Patch cords run sideways along the front of a rack, and this ring holds them up. Five stand on each 1U steel panel; 100,000 are needed a year.

Datum: the ring's centre on the panel's front face, y downward in the rack, z out toward the user.

- The panel is 1.5 mm thick and 43.35 mm high. It is flat to y = ±19.4 and then curves away.
- It has a 4.8 mm hole at the centre and two holes, 4.06 mm when coated, at x = ±8.4, y = +12.
- A 4.2 x 13 mm tapping screw comes through the centre hole from behind.
- Grommet rims begin at x = ±31. The cabinet door limits z to 98 mm. The rack unit ends at y = ±22.2, and the loaded ring should stay inside it.
- It holds 24 cords of 6 mm, at most half full, weighing 10 N toward +y for good.
- Cords up to 8 mm enter from above while plugged in, with under 15 N.
- It should survive a 30 N knock at its end.
- Flammability: UL 94 V-0.

Cords that stay plugged in need a gap, and 8 mm cords must not fall back out of it. So the loop is split by 5 mm on its upper side and springs open. In V-0 polycarbonate, with an 8 mm bar and a long lower leg, 3 mm of opening takes about 13 N, under the 15 allowed. The height of 89 mm keeps the leg that soft; the price is about 1.4 mm of droop under 10 N at first. The cords hang there for good and polycarbonate creeps: over the years its modulus falls from about 2,350 to 1,600 MPa, and the droop grows to about 2.1 mm. With both legs 17 mm from the middle, the ring would then reach y = 23.1, which is 0.9 mm past the rack unit's lower limit. So the lower leg's centre line lies 1.5 mm further up, at y = +15.5, and the loaded ring ends at 21.6; the narrower loop takes about 1 N more to open. A 30 N sideways knock passes yield at the surface and may leave a slight set.

The bar is a T: a round bead toward the cords and a 3.5 mm spine outside. It is injection moulded, parted in the plane of the loop, with a slide for the hollow underside.

The screw reaches 11.5 mm into the plastic, so a 14 mm dome closes over its pilot. Heel ribs at y = ±16.25 bear on the panel's flat, since the end walls overhang its curve. Two 3.9 mm pips stop rotation and allow one way round only.

The model, in CadQuery:

```python
"""Ring. Origin under the middle of the foot. The mould parts at x = 0, and a slide forms the underside."""

import cadquery as cq

RING_W, RING_H = 42, 89  # the width as if both legs stood equally far out
LEG_RISE = 1.5  # the lower leg stands this much nearer the middle, so that the drooping ring stays in its rack unit
BAR_D, SPINE_T, REBATE_R = 8, 3.5, 0.5  # T section: a half-round bead inside, a flat spine outside
TOP_R, BASE_R, BASE_Z = 10, 6.5, 5.5  # the bar's centre line; the cross rib's lies as high
ROOT_R, COVE_R = 1.5, 2  # blend the spine and the bead's back into the foot, and fill the wedge behind the bead's bend
POST_H, GAP = 43, 5
FOOT_L, FOOT_W, FOOT_H, FOOT_R, FOOT_EDGE_R = 39, 42.5, 6, 3, 1
CROSS_D, CROSS_EDGE_R = 7.5, 0.8
DOME_D, DOME_H = 6.5, 14
NOTCH_W, NOTCH_H = 9, 2.5
MARK_D, MARK_DEPTH, MARK_Z = 2.8, 0.1, (9, 34, 55, 74)  # ejector seats on the spine
DRAFT, CORE_DRAFT = 0.6, 1
WALL, RIB_T, RIB_ANGLE, CORE_R = 2.5, 1.2, 55, 0.7  # the foot is hollow, with crossed ribs
HEEL_Y, HEEL_T = 16.25, 1.5  # a rib under each leg, which stands on the panel's flat
FLUTE_W, FLUTE_H, FLUTE_FROM = 3, 7, 6  # flutes core the cross rib and the bead
FLUTE_X, FLUTE_Y = 16, 12.5  # their outer ends; those in the bead stay at least 3 short of the spine
BOSS_D, PILOT_D, PILOT_DEPTH = 8.5, 3.7, 12.8  # 0.85 d at mid depth, for polycarbonate; clears the tip of a screw that is 0.8 over length
LEAD_D, LEAD_H = 4.4, 1.4  # the screw's lead-in
PIP_D, PIP_H, PIP_LEAD, PIP_X, PIP_Y = 3.9, 2, 0.4, 8.4, 12  # both on one side, so that a ring fits one way only
LEG_Y, TOP_Z = (RING_W - BAR_D) / 2, RING_H - BAR_D / 2
LOWER_Y = LEG_Y - LEG_RISE  # the long leg, on the +y side
PIPS = [(-PIP_X, PIP_Y), (PIP_X, PIP_Y)]


def rebate():
    """What is cut from the round bar on the +x side, to leave the spine. It runs out above the foot in two blends."""
    floor = FOOT_H - 0.1  # just inside the foot's drafted top
    outside = [  # all outside the bar's centre line
        (-RING_W, floor),
        (-LEG_Y, floor),
        (-LEG_Y, TOP_Z),
        (LOWER_Y, TOP_Z),
        (LOWER_Y, floor),
        (RING_W, floor),
        (RING_W, floor + RING_H),
        (-RING_W, floor + RING_H),
    ]
    cutter = (
        cq.Workplane("YZ", origin=(SPINE_T / 2, 0, 0))
        .polyline(outside)
        .close()
        .extrude(BAR_D)
    )
    cutter = (
        cutter.edges("|X")
        .filter(lambda e: abs(e.Center().y) < LEG_Y + 1 and e.Center().z > FOOT_H)
        .fillet(TOP_R)
    )
    cutter = (
        cutter.edges("|X")
        .filter(lambda e: abs(e.Center().y) < LEG_Y + 1 and e.Center().z < FOOT_H)
        .fillet(COVE_R)
    )
    cutter = cutter.faces("<X").edges().fillet(REBATE_R)
    root = (
        cq.Workplane(origin=(SPINE_T / 2, 0, floor))
        .box(2 * BAR_D, 4 * RING_W, 2 * RING_H, centered=(False, True, False))
        .edges("|Y")
        .fillet(ROOT_R)
    )
    return cutter.intersect(root)


def ring_loop():
    """The split loop in the plane x = 0: hook, long leg, base and post."""
    r, cutter = BAR_D / 2, rebate()
    hook_tip, post_tip = (-LEG_Y, POST_H + GAP + r), (-LEG_Y, POST_H - r)
    path = (
        cq.Workplane("YZ")
        .moveTo(*hook_tip)
        .lineTo(-LEG_Y, TOP_Z - TOP_R)
        .tangentArcPoint((TOP_R, TOP_R))
        .lineTo(LOWER_Y - TOP_R, TOP_Z)
        .tangentArcPoint((TOP_R, -TOP_R))
        .lineTo(LOWER_Y, BASE_Z + BASE_R)
        .tangentArcPoint((-BASE_R, -BASE_R))
        .lineTo(-LEG_Y + BASE_R, BASE_Z)
        .tangentArcPoint((-BASE_R, BASE_R))
        .lineTo(*post_tip)
    )
    bar = cq.Workplane("XY", origin=(0, *hook_tip)).circle(r).sweep(path)
    tips = cq.Workplane().pushPoints([(0, *hook_tip), (0, *post_tip)]).sphere(r)
    legs = (  # the legs run straight into the foot
        cq.Workplane(origin=(0, 0, FOOT_H - WALL / 2))
        .pushPoints([(0, -LEG_Y), (0, LOWER_Y)])
        .circle(r - 0.05)
        .extrude(2 * BASE_R)
    )
    marks = (  # ejector seats
        cq.Workplane("YZ", origin=(-SPINE_T / 2, 0, 0))
        .pushPoints([(y, z) for y in (-LEG_Y - r / 2, LOWER_Y + r / 2) for z in MARK_Z] + [(0, TOP_Z + r / 2)])
        .circle(MARK_D / 2)
        .extrude(MARK_DEPTH)
    )
    return bar.union(tips).union(legs).cut(cutter).cut(cutter.mirror("YZ")).cut(marks)


def foot_hollow():
    """The room under the foot: pockets between the ribs, flutes, edge notches and the screw's pilot."""
    pockets = (
        cq.Sketch()
        .rect(FOOT_L - 2 * WALL, 2 * HEEL_Y - HEEL_T)
        .circle(BOSS_D / 2, mode="s")
        .rect(2 * FOOT_W, RIB_T, angle=RIB_ANGLE, mode="s")
        .rect(2 * FOOT_W, RIB_T, angle=-RIB_ANGLE, mode="s")
        .clean()
        .vertices()
        .filter(lambda v: abs(v.Center().y) > RIB_T)
        .fillet(FOOT_EDGE_R)
    )
    hollow = (
        cq.Workplane()
        .placeSketch(pockets)
        .extrude(FOOT_H - WALL, taper=CORE_DRAFT)
        .edges(">Z")
        .fillet(CORE_R)
    )

    # between each heel rib and the end wall
    inner, outer = HEEL_Y + HEEL_T / 2, FOOT_W / 2 - WALL
    heels = (
        cq.Workplane()
        .pushPoints([(0, -(inner + outer) / 2), (0, (inner + outer) / 2)])
        .slot2D(FOOT_L - 2 * WALL, outer - inner)
        .extrude(FOOT_H - WALL, taper=CORE_DRAFT)
        .edges(">Z")
        .fillet(CORE_R)
    )
    hollow = hollow.union(heels)

    # flutes
    x, y = (FLUTE_FROM + FLUTE_X) / 2, (FLUTE_FROM + FLUTE_Y) / 2
    for points, end, angle in (([(-x, 0), (x, 0)], FLUTE_X, 0), ([(0, -y), (0, y)], FLUTE_Y, 90)):
        flutes = (
            cq.Workplane()
            .pushPoints(points)
            .slot2D(end - FLUTE_FROM, FLUTE_W, angle)
            .extrude(FLUTE_H, taper=CORE_DRAFT)
            .edges(">Z")
            .fillet(FOOT_EDGE_R)
        )
        hollow = hollow.union(flutes)

    pilot = (
        cq.Workplane()
        .circle(PILOT_D / 2)
        .extrude(PILOT_DEPTH, taper=DRAFT)
        .edges(">Z")
        .fillet(FOOT_EDGE_R)
    )
    lead_in = cq.Workplane().circle(LEAD_D / 2).extrude(LEAD_H, taper=CORE_DRAFT)
    hollow = hollow.union(pilot.union(lead_in))

    # notches
    depth = WALL + FOOT_EDGE_R
    for y in (-FOOT_W / 2, FOOT_W / 2):
        notch = (
            cq.Workplane("XZ", origin=(0, y + depth, 0))
            .moveTo(-NOTCH_W / 2, 0)
            .threePointArc((0, NOTCH_H), (NOTCH_W / 2, 0))
            .close()
            .extrude(2 * depth)
        )
        hollow = hollow.union(notch)
    return hollow


loop, hollow = ring_loop(), foot_hollow()

cross = (
    cq.Workplane("YZ")
    .center(0, BASE_Z)
    .circle(CROSS_D / 2)
    .extrude(FOOT_L / 2, taper=DRAFT)
    .faces(">X")
    .edges()
    .fillet(CROSS_EDGE_R)
    .mirror("YZ", union=True)
)

# foot
half_foot = (
    cq.Workplane("YZ")
    .rect(FOOT_W, 2 * FOOT_H)
    .extrude(FOOT_L / 2, taper=DRAFT)
    .edges("|Z and >X")
    .fillet(FOOT_R)
    .intersect(cq.Workplane().box(2 * FOOT_L, 2 * FOOT_W, 2 * FOOT_H, centered=(True, True, False)))
)
half_foot = (
    half_foot.edges()
    .filter(lambda e: e.Center().z > FOOT_H - FOOT_EDGE_R and e.Center().x > FOOT_R)
    .fillet(FOOT_EDGE_R)
)
foot = half_foot.mirror("YZ", union=True)

# dome over the screw
dome_z = DOME_H - DOME_D / 2
dome = (
    cq.Workplane(origin=(0, 0, dome_z))
    .sphere(DOME_D / 2)
    .union(cq.Workplane(origin=(0, 0, dome_z - DOME_D)).circle(DOME_D / 2).extrude(DOME_D))
)

pips = (
    cq.Workplane(origin=(0, 0, -PIP_H))
    .pushPoints(PIPS)
    .circle(PIP_D / 2)
    .extrude(PIP_H + FOOT_H - WALL / 2, taper=-DRAFT)
    .edges("<Z")
    .chamfer(PIP_LEAD)
)

result = foot.union(cross).union(loop).union(dome).cut(hollow).union(pips)
```
